Design the box that lifts a power connector off a motor's housing and covers the wires below. 2,000 a year; IP67; frame at 100 °C. The datum is the connector's axis and the box's foot face.

- Below: painted housing, 0.8 mm under the foot across a gasket. Bare 9 mm seats lie 1.1 mm under the foot, at the screws. The flat is 62.8 mm wide and ends 33 mm behind the axis.
- Above: connector flange, 57.2 mm square, across another 0.8 mm gasket; barrel 47.6 mm; contacts reach 10 mm below the flange. The flange may sit up to 50 mm above the housing.
- Four M4 x 45 screws with 0.8 mm washers go through the 3.2 mm flange into the housing, on a 44.5 mm square.
- Inside: three 6 mm leads, and an earth lug screwed down 30 mm ahead and 10 mm left, standing 9.2 mm above the housing.

The connector's shell must be earthed through this part.

Gaskets and paint would insulate the shell, so the screws must clamp metal to metal. Each screw post ends in a bare 8.5 mm collar that passes through the gasket at both ends and meets the housing's seat and the connector's flange. The collars also fix both gaskets at 0.8 mm.

The part is a hollow tapered shell with four posts, which suits die casting in A380, with 3 mm walls and a 4 mm roof. Both gasket faces are milled round the collars.

The foot is 74 x 61 mm and shifted 5 mm forward: it covers the earth lug and still ends 1 mm short of the housing's rear edge. The top is 57 mm square, close to the flange.

At 31 mm high, about 13 mm remains between the contacts and the lug for bending the leads, and the M4 x 45 screws get 8 mm of thread. The barrel's hole is bored to 48.4 mm.

The part in build123d (millimetres):

```python
"""Pedestal."""

import math
from functools import cache
from build123d import *

CLEARANCE = {2: 2.2, 2.5: 2.7, 3: 3.4, 4: 4.5, 6: 6.6, 10: 11, 12: 13.5}
THROUGH = 60
gasket_gap = 0.8
die_stock = 0.5
draft = 1.5
bare_h = 0.3
pedestal_h = 31
pedestal_foot = (74, 61)
pedestal_shift = 5
pedestal_top = 57
pedestal_wall, pedestal_roof, pedestal_core_d, pedestal_hole_d, pedestal_boss_d = 3, 4, 46, 48.4, 13
stop_d = 8.5
POWER = dict(flange=57.2, holes=44.5, screw=4, thread=50.8, bore=45.2, front=22.2, rear_d=47.6, rear=7, insert=41, pin=5.7, cup=8, sunk=3.5)
UP = (Align.CENTER, Align.CENTER, Align.MIN)


def square_of(pitch):
    return [(a * pitch / 2, b * pitch / 2) for a, b in ((1, 1), (-1, 1), (-1, -1), (1, -1))]


def outline(points, plane=Plane.XY):
    """A sketch through the points; a third number rounds that corner."""
    with BuildSketch() as sketch:
        Polygon(*(p[:2] for p in points), align=None)
        for x, y, radius in (p for p in points if len(p) > 2):
            fillet(sketch.vertices().sort_by_distance((x, y, 0))[0], radius)
    return plane * sketch.sketch


def turned(points):
    """A body of revolution about Z through (radius, z) points."""
    with BuildPart() as body:
        revolve(outline(points, Plane.XZ), Axis.Z)
    return body.part


def drafted(sketch, start, end, angle=draft):
    """The sketch drawn from z = start to z = end, narrowing by the draft."""
    face = sketch.face().translate((0, 0, start))
    return Solid.extrude_taper(face if face.normal_at().Z * (end - start) > 0 else -face, (0, 0, end - start), angle)


def round_boss(d, start, end, angle=2):
    return turned([(0, start), (d / 2, start), (d / 2 - abs(end - start) * math.tan(math.radians(angle)), end), (0, end)])


def pedestal_section(z, inset):
    share = z / pedestal_h
    length, width = (foot + (pedestal_top - foot) * share - 2 * inset for foot in pedestal_foot)
    with BuildSketch(Plane.XY.offset(z)) as section:
        with Locations((pedestal_shift * (1 - share), 0)):
            RectangleRounded(length, width, 2.5 if inset else 3)
    return section.sketch


def pedestal_post(x, y):
    """The post round a screw, run out into the side wall, and at the rear into the corner."""
    r, side = pedestal_boss_d / 2, math.copysign(1, y)
    back = x - 12 if x < 0 else x + r
    front = x + r if x < 0 else x - r
    return outline([(front, y - side * r, r - 0.5), (back, y - side * r, r - 0.5), (back, y + side * 12), (front, y + side * 12)])


stop_ends = -gasket_gap - bare_h, pedestal_h + gasket_gap


@cache
def pedestal_casting():
    low, roof, foot = -die_stock, pedestal_h - pedestal_roof, stop_ends[0] - die_stock
    with BuildPart() as room:
        loft([pedestal_section(low, pedestal_wall), pedestal_section(roof, pedestal_wall)], ruled=True)
        for spot in square_of(POWER["holes"]):
            add(drafted(pedestal_post(*spot), roof + 1, low - 1, 1.5), mode=Mode.SUBTRACT)
        fillet(room.faces().sort_by(Axis.Z)[-1].edges(), 0.8)
    with BuildPart() as casting:
        loft([pedestal_section(low, 0), pedestal_section(pedestal_h + die_stock, 0)], ruled=True)
        add(room.part, mode=Mode.SUBTRACT)
        add(round_boss(pedestal_core_d + 0.6, pedestal_h + die_stock, roof, 4), mode=Mode.SUBTRACT)
        with Locations(*square_of(POWER["holes"])):  # the posts end in collars, and are cored from below
            for start, end in ((low, foot), (pedestal_h, stop_ends[1] + die_stock)):
                add(round_boss(stop_d + 2 * die_stock + 0.2, start, end, 5))
            add(round_boss(6.3, foot, roof - 3, 1.7), mode=Mode.SUBTRACT)
    return casting.part


with BuildPart() as milled:
    Box(100, 100, pedestal_h, align=UP)
    with Locations(*((*spot, stop_ends[0]) for spot in square_of(POWER["holes"]))):
        Cylinder(stop_d / 2, stop_ends[1] - stop_ends[0], align=UP)
with BuildPart() as pedestal:
    add(pedestal_casting())
    add(milled.part, mode=Mode.INTERSECT)
    Hole(pedestal_hole_d / 2, THROUGH)
    with Locations(*square_of(POWER["holes"])):
        Hole(CLEARANCE[POWER["screw"]] / 2, THROUGH)

result = pedestal.part
```
